The user of a jack hooks a loose crank into this piece and turns the lead screw with it. The hook is up to 10 mm thick and the torque reaches 20 N m either way. The piece joins the end of the screw's steel head, which is 22 mm across, flat, and carries a central pilot 7.9 mm in diameter and 2 mm long. It must run true with the screw and never come off. Dust and knocks are normal, and 20,000 are made each year.

A loop that takes knocks and a hook's twist is best forged in one piece with its neck. I choose S355, which also welds well to the screw. The dies part in the plane of the loop, so its sides have 7° draft and its edges are rounded by 1.5 mm.

The hole is 12 by 11 mm at its narrowest, enough for a 10 mm hook to enter and swivel. Around it the loop is 23 mm wide and 7 mm thick, leaving 6 mm of metal beside the hole.

A round neck swells to 17 mm, then bevels down to 12 mm at the end face. This makes a groove for a weld all round. A bead 2.5 mm deep at a mean diameter of 14.5 mm sees about 24 MPa from 20 N m. The end is faced and drilled 8 mm wide and 2.5 mm deep, so the pilot centres the eye before welding.

CAD program (FreeCAD, mm):

```python
"""Eye. The loop lies toward -x of its neck's end face; the hole takes a crank hook of up to 10 mm."""

import math

import FreeCAD as App
import Part
from FreeCAD import Vector

EYE_L, EYE_W, EYE_R, EYE_T, EYE_X = 23, 23, 10, 7, 13
EYE_HOLE_L, EYE_HOLE_W, EYE_STEM_W, EYE_STEM_R = 12, 11, 15, 3
NECK_D = 17
NECK_L = 7
DRAFT = 7
EYE_EDGE_R = 1.5
NECK_END_D, BEVEL_L = 12, 3  # the groove for the weld; the eye is forged apart from the screw
SOCKET_D = 8
SOCKET_L = 2.5

drilled = True

# centres of the loop's corner and of the fillet between loop and stem
corner_x, corner_y = -EYE_X + EYE_L / 2 - EYE_R, EYE_W / 2 - EYE_R
stem_y = EYE_STEM_W / 2
rise = stem_y + EYE_STEM_R - corner_y
run = math.sqrt((EYE_R + EYE_STEM_R) ** 2 - rise**2)
fillet_x = corner_x + run

# where the fillet meets the loop
meet = math.degrees(math.atan2(rise, run))

far_x = -EYE_X - EYE_L / 2


def line(x1, y1, x2, y2, z):
    return Part.makeLine(Vector(x1, y1, z), Vector(x2, y2, z))


def arc(x, y, radius, start, end, z):
    points = []
    for angle in (start, (start + end) / 2, end):
        a = math.radians(angle)
        points.append(Vector(x + radius * math.cos(a), y + radius * math.sin(a), z))
    return Part.Arc(*points).toShape()


def slot(length, width, z):
    r = width / 2
    left, right = -EYE_X - length / 2 + r, -EYE_X + length / 2 - r
    return Part.Wire([
        line(left, r, right, r, z),
        arc(right, 0, r, 90, -90, z),
        line(right, -r, left, -r, z),
        arc(left, 0, r, 270, 90, z),
    ])


def outline(inset, z):
    loop_r, fillet_r = EYE_R - inset, EYE_STEM_R + inset
    end_x, side_y = EYE_X / 2 - inset, stem_y - inset
    loop_x, loop_y = far_x + inset, EYE_W / 2 - inset
    fillet_y = stem_y + EYE_STEM_R
    return Part.Wire([
        line(end_x, -side_y, end_x, side_y, z),
        line(end_x, side_y, fillet_x, side_y, z),
        arc(fillet_x, fillet_y, fillet_r, -90, meet - 180, z),
        arc(corner_x, corner_y, loop_r, meet, 90, z),
        line(corner_x, loop_y, far_x + EYE_R, loop_y, z),
        arc(far_x + EYE_R, corner_y, loop_r, 90, 180, z),
        line(loop_x, corner_y, loop_x, -corner_y, z),
        arc(far_x + EYE_R, -corner_y, loop_r, 180, 270, z),
        line(far_x + EYE_R, -loop_y, corner_x, -loop_y, z),
        arc(corner_x, -corner_y, loop_r, 270, 360 - meet, z),
        arc(fillet_x, -fillet_y, fillet_r, 180 - meet, 90, z),
        line(fillet_x, -side_y, end_x, -side_y, z),
    ])


# the hole widens away from the middle plane
widening = EYE_T * math.tan(math.radians(DRAFT))
hole = Part.makeLoft(
    [
        slot(EYE_HOLE_L, EYE_HOLE_W, 0),
        slot(EYE_HOLE_L + widening, EYE_HOLE_W + widening, EYE_T / 2),
    ],
    True,
    True,
)

half = Part.makeLoft([outline(0, 0), outline(widening / 2, EYE_T / 2)], True, True).cut(hole)
top = max(half.Faces, key=lambda face: face.CenterOfMass.z)
half = half.makeFillet(EYE_EDGE_R, top.Edges)
eye = half.fuse(half.mirror(Vector(0, 0, 0), Vector(0, 0, 1)))

stem_end = Part.makeBox(EYE_X, 2 * EYE_W, 2 * EYE_W, Vector(-BEVEL_L, -EYE_W, -EYE_W))

neck_start = Vector(-NECK_L, EYE_T / 2 - 0.5, 0)
neck_top = Vector(-BEVEL_L - 1, NECK_D / 2, 0)
chord = neck_top - neck_start
sagitta = 2 * NECK_L - math.sqrt((2 * NECK_L) ** 2 - (chord.Length / 2) ** 2)
neck_middle = (neck_start + neck_top) * 0.5 + Vector(chord.y, -chord.x, 0) * (sagitta / chord.Length)
neck_profile = Part.Wire([
    Part.Arc(neck_start, neck_middle, neck_top).toShape(),
    Part.makeLine(neck_top, Vector(-BEVEL_L, NECK_D / 2, 0)),
    Part.makeLine(Vector(-BEVEL_L, NECK_D / 2, 0), Vector(0, NECK_END_D / 2, 0)),
    Part.makeLine(Vector(0, NECK_END_D / 2, 0), Vector(0, 0, 0)),
    Part.makeLine(Vector(0, 0, 0), Vector(-NECK_L, 0, 0)),
    Part.makeLine(Vector(-NECK_L, 0, 0), neck_start),
])
neck = Part.Face(neck_profile).revolve(Vector(0, 0, 0), Vector(1, 0, 0), 360)

eye = eye.cut(stem_end).fuse(neck)
if drilled:
    eye = eye.cut(Part.makeCylinder(SOCKET_D / 2, SOCKET_L, Vector(-SOCKET_L, 0, 0), Vector(1, 0, 0)))

result = eye
Part.show(result)
```
